This shaft carries drive from the differential of a small field robot to the universal joint at one wheel. Measured from the axle's middle, the differential's side gear has a 6 mm D-shaped bore from 4 to 11 mm, with its flat 2.03 mm off the axis and a lead-in cone over its outer 1.5 mm; a 3 mm cross pin lies on the middle plane itself. A 6 x 13 x 5 mm ball bearing sits from 65.5 to 70.5 mm. The joint's head has a 6 mm bore from 70.5 to 80.6 mm and is held by a 2 mm dowel at 75.5 mm. With the other axle slipping, the shaft carries 2.8 N m. It must push in and pull out by hand, in dusty soil. Eight are needed a year.

The side gear's flat decides the material. At 2.8 N m only half of the flat bears, over about 5.5 mm of length, and the pressure at its edge comes near 300 MPa. Soft stainless would yield there, so I take toughened 42CrMo4 bar.

The shaft is turned on a centre to one diameter, with no shoulders, so it slides through bearing and gear from outside. It is ground to 5.98 mm, a push fit in the 6 mm bearing. It is 77.5 mm long and runs from 2.5 to 80 mm. That leaves 1 mm to the differential's cross pin and 0.6 mm to the floor of the joint's bore.

The milled flat lies 2 mm off the axis and is 9.5 mm long, so it covers the whole gear. The dowel's hole is reamed to 1.98 mm, 73 mm from the inner end and square to the flat. Both ends have 0.3 mm chamfers to find their bores, and oil keeps off rust.

CAD program (build123d, mm):

```python
"""Half shaft, along z. Its inner end is z = 0, which lies 2.5 mm from the axle's middle."""

from build123d import *

PIN_FIT = 1.98
EDGE = 0.3  # lead-in chamfer
SHAFT_BEARING = (6, 13, 5)  # 686
SHAFT_D = SHAFT_BEARING[0]
FLAT = 2  # flats on 6 mm shafts, from the axis
SOCKET_FLOOR = 12
HEAD_PIN_AT = 16.5
KINGPIN_X = 92
HALF_SHAFT_D, HALF_SHAFT_X, HALF_SHAFT_FLAT = SHAFT_D - 0.02, 2.5, 9.5  # a push fit in its bearing
HALF_SHAFT_L = KINGPIN_X - SOCKET_FLOOR - HALF_SHAFT_X
X, Y, Z = Vector(1, 0, 0), Vector(0, 1, 0), Vector(0, 0, 1)
UP = (Align.CENTER, Align.CENTER, Align.MIN)
CUT = Mode.SUBTRACT


def frame(at, way, across=None):
    """A place with its z along way, and its x as near to across as can be."""
    way = Vector(way).normalized()
    across = Vector(across) if across else (Y if abs(way.X) > 0.9 else X)
    return Location(Plane(Vector(at), x_dir=across - way * across.dot(way), z_dir=way))


def boss(d, start, end, mode=Mode.ADD):
    start, end = Vector(start), Vector(end)
    with Locations(frame(start, end - start)):
        Cylinder(d / 2, (end - start).length, align=UP, mode=mode)


def bore(d, start, end):
    boss(d, start, end, CUT)


def cross_hole(d, at, way=X):
    bore(d, Z * at - way * 20, Z * at + way * 20)


def block(xs, ys, zs, mode=Mode.ADD):
    with Locations((sum(xs) / 2, sum(ys) / 2, sum(zs) / 2)):
        Box(abs(xs[1] - xs[0]), abs(ys[1] - ys[0]), abs(zs[1] - zs[0]), mode=mode)


def outline(plane, points, radius=0):
    with BuildSketch(plane) as shape:
        with BuildLine():
            Polyline(*points, close=True)
        make_face()
        if radius:
            fillet(shape.vertices(), radius)
    return shape.sketch


def turned(*points, mode=Mode.ADD):
    """Revolves a half section of (radius, z) about z."""
    revolve(outline(Plane.XZ, points), Axis.Z, mode=mode)


def plain_shaft(d, length):
    turned((0, 0), (d / 2 - EDGE, 0), (d / 2, EDGE), (d / 2, length - EDGE), (d / 2 - EDGE, length), (0, length))


with BuildPart() as shaft:
    plain_shaft(HALF_SHAFT_D, HALF_SHAFT_L)
    block((FLAT, SHAFT_D), (-SHAFT_D, SHAFT_D), (0, HALF_SHAFT_FLAT), CUT)  # keys the side gear
    cross_hole(PIN_FIT, KINGPIN_X - HEAD_PIN_AT - HALF_SHAFT_X)

result = shaft.part
```
